- Carries a belt-drive motor inside a robot's elbow, and lets the belt be tightened. Datum: the axis of the driven pulley, seen from the rear.
- Motor: axis 44 mm below the datum, to move 1.5 mm up or down. Flange 40 mm square, centring rim 30 mm across and 2.5 mm high, four M4 screws on a 46 mm circle at 45 degrees, 0.56 kg.
- Posts: four, with M3 threads, at 23.7 mm to either side and 23.7 mm up, and at 26.4 mm to either side and 20.6 mm down.
- A cable guide turns on the datum axis. It is 22 mm across where it passes through the plate, and 25 mm at its mouth, 2 mm behind the plate. Its 10 mm harness stays connected when the motor is taken out.
- Access: a hatch 68 mm wide, from 67 mm below the datum to 36 mm above.
- Load: belt pull of 67 N from the motor's torque, plus pretension.
- Dry inside. 600 a year.

The plate has to pass the hatch with the motor on it, so it is 66 mm wide and reaches from 66 mm below the axis to 33 mm above.

It is flat, so I laser-cut it from S235 steel, 4 mm thick. That gives the M4 motor threads one diameter of depth in steel, so the motor needs no nuts. The threads are drilled and tapped in a jig, and zinc plating prevents rust.

A 30.3 mm hole takes the motor's centring rim. At the posts, upright slots 3.4 mm wide allow 1.5 mm of travel each way, so sliding the whole plate tightens the belt.

The hole round the cable guide is 28 mm. That is 3 mm clear of the guide's 22 mm body all round, and still 1.5 mm at either end of the plate's travel. The 25 mm mouth passes through it with 1.5 mm all round. A 14 mm gap runs from it to the top edge. The plate is drawn back over the guide and then lifted off the 10 mm harness sideways, with only the motor's own plugs undone.

The model, in build123d:

```python
"""J4 motor plate, seen from the rear with +y up. The driven pulley's axis is at (0, 135), and the motor seats on z = 4."""

import math
from collections import namedtuple
from itertools import count
from build123d import *

ELBOW_OFFSET = 135
CLEARANCE = {3: 3.4, 4: 4.5, 5: 5.5, 6: 6.6, 8: 9}
Frame = namedtuple("Frame", "square pilot circle screw flange shaft reach")
FRAME_40 = Frame(40, 30, 46, 4, 5, 8, 25)
SLOT_TRAVEL = 1.5
J4_AT = (0, ELBOW_OFFSET)
J4_CENTRES = 44
MOTOR_PLATE = 4
J4_TUBE = (18, 16.5)
J4_POST_R = 33.5
J4_POST_ANGLES = (45, 135, 218, 322)


def polar(r, angle, about=(0, 0)):
    return about[0] + r * math.cos(math.radians(angle)), about[1] + r * math.sin(math.radians(angle))


def bolt_circle(d, count, start=0, about=(0, 0)):
    return [polar(d / 2, start + 360 * k / count, about) for k in range(count)]


def oblong(u0, u1, v0, v1, r=0):
    return [(u0, v0, r), (u1, v0, r), (u1, v1, r), (u0, v1, r)]


def chain(bends):
    """A face bounded by arcs (start, middle, end) and single points, joined by straight lines."""
    edges = []
    for here, after in zip(bends, bends[1:] + bends[:1]):
        if len(here) == 3:
            edges.append(Edge.make_three_point_arc(*here))
        if (after[0] - here[-1]).length > 1e-5:
            edges.append(Edge.make_line(here[-1], after[0]))
    return Face(Wire(edges))


def outline(points, grow=0):
    """A polygon through (u, v) or (u, v, corner radius), with all sides moved outward by grow."""
    spots = [Vector(p[0], p[1]) for p in points]
    sense = math.copysign(1, sum(a.cross(b).Z for a, b in zip(spots, spots[1:] + spots[:1])))
    bends = []
    for k, p in enumerate(spots):
        a, b = (p - spots[k - 1]).normalized(), (spots[(k + 1) % len(spots)] - p).normalized()
        turn = math.atan2(a.cross(b).Z, a.dot(b))
        p = p + Vector(a.Y + b.Y, -a.X - b.X) * (sense * grow / (1 + a.dot(b)))
        if len(points[k]) < 3 or not points[k][2]:
            bends.append([p])
            continue
        r = max(points[k][2] + grow * math.copysign(1, turn * sense), 0.5)
        run = r * math.tan(abs(turn) / 2)
        bends.append([p - a * run, p + (b - a).normalized() * (math.hypot(r, run) - r), p + b * run])
    return chain(bends)


def wrap(a, ra, b, rb):
    """Two circles and their outer tangents."""
    way = math.degrees(math.atan2(b[1] - a[1], b[0] - a[0]))
    half = math.degrees(math.acos((ra - rb) / math.dist(a, b)))
    return chain([[Vector(polar(ra, way + t, a)) for t in (half, 180, -half)], [Vector(polar(rb, way + t, b)) for t in (-half, 0, half)]])


def across(axis, level):
    """The sketch plane across an axis: (y, z) across x, (x, z) across y, (x, y) across z; or one parallel to a given plane."""
    if isinstance(axis, Plane):
        return axis.offset(level)
    return {"x": Plane.YZ.offset(level), "y": Plane.XZ.offset(-level), "z": Plane.XY.offset(level)}[axis]


def pad(face, axis, start, end, mode=Mode.ADD):
    """Extrudes a face along an axis from one level to another."""
    way = across(axis, end).origin - across(axis, start).origin
    extrude(across(axis, start) * face, amount=way.length, dir=way.normalized(), mode=mode)


def pocket(face, axis, start, end):
    pad(face, axis, start, end, Mode.SUBTRACT)


def on(face, level, points):
    """Places on a face ("+x", "-y", ... or a plane), each with its z pointing out of the face."""
    plane = across(face if isinstance(face, Plane) else face[1], level)
    out = plane.z_dir if isinstance(face, Plane) else Vector(*(float(face[0] + "1") * (face[1] == c) for c in "xyz"))
    return [Plane(plane.from_local_coords(tuple(p[:2])), plane.x_dir, out).location for p in points]


def sink(places, profile):
    cutter = Solid.revolve(Plane.XZ * outline(profile), 360, Axis.Z)
    with Locations(*places):
        add(cutter, mode=Mode.SUBTRACT)


def drilled(places, d, depth, blind=False):
    sink(places, [(0, 0), (d / 2, 0), (d / 2, -depth), (0, -depth - blind * d / 2 * math.tan(math.radians(20)))])


def motor_holes(frame, about=(0, 0)):
    return bolt_circle(frame.circle, 4, 45, about)


J4_MOTOR_AT = (0, ELBOW_OFFSET - J4_CENTRES)
J4_POSTS = [polar(J4_POST_R, a, J4_AT) for a in J4_POST_ANGLES]


def slots(points, wide, way, thick):
    """Slots in which a motor plate slides to tension its belt."""
    for p in points:
        pocket(wrap(polar(SLOT_TRAVEL, way, p), wide / 2, polar(-SLOT_TRAVEL, way, p), wide / 2), "z", 0, thick)


with BuildPart() as part:
    low, top = J4_MOTOR_AT[1] - 22, ELBOW_OFFSET + 33
    half = [(22, low, 4), (33, ELBOW_OFFSET - 27, 8), (30, top, 5)]
    pad(outline(half + [(-y, z, r) for y, z, r in half[::-1]]), "z", 0, MOTOR_PLATE)
    drilled(on("+z", MOTOR_PLATE, [J4_MOTOR_AT]), FRAME_40.pilot + 0.3, MOTOR_PLATE)
    drilled(on("+z", MOTOR_PLATE, [J4_AT]), J4_TUBE[0] + 10, MOTOR_PLATE)
    pocket(outline(oblong(-7, 7, ELBOW_OFFSET, top)), "z", 0, MOTOR_PLATE)  # the plate comes off the harness
    drilled(on("+z", MOTOR_PLATE, motor_holes(FRAME_40, J4_MOTOR_AT)), 4, MOTOR_PLATE)
    slots(J4_POSTS, CLEARANCE[3], 90, MOTOR_PLATE)

result = part.part
```
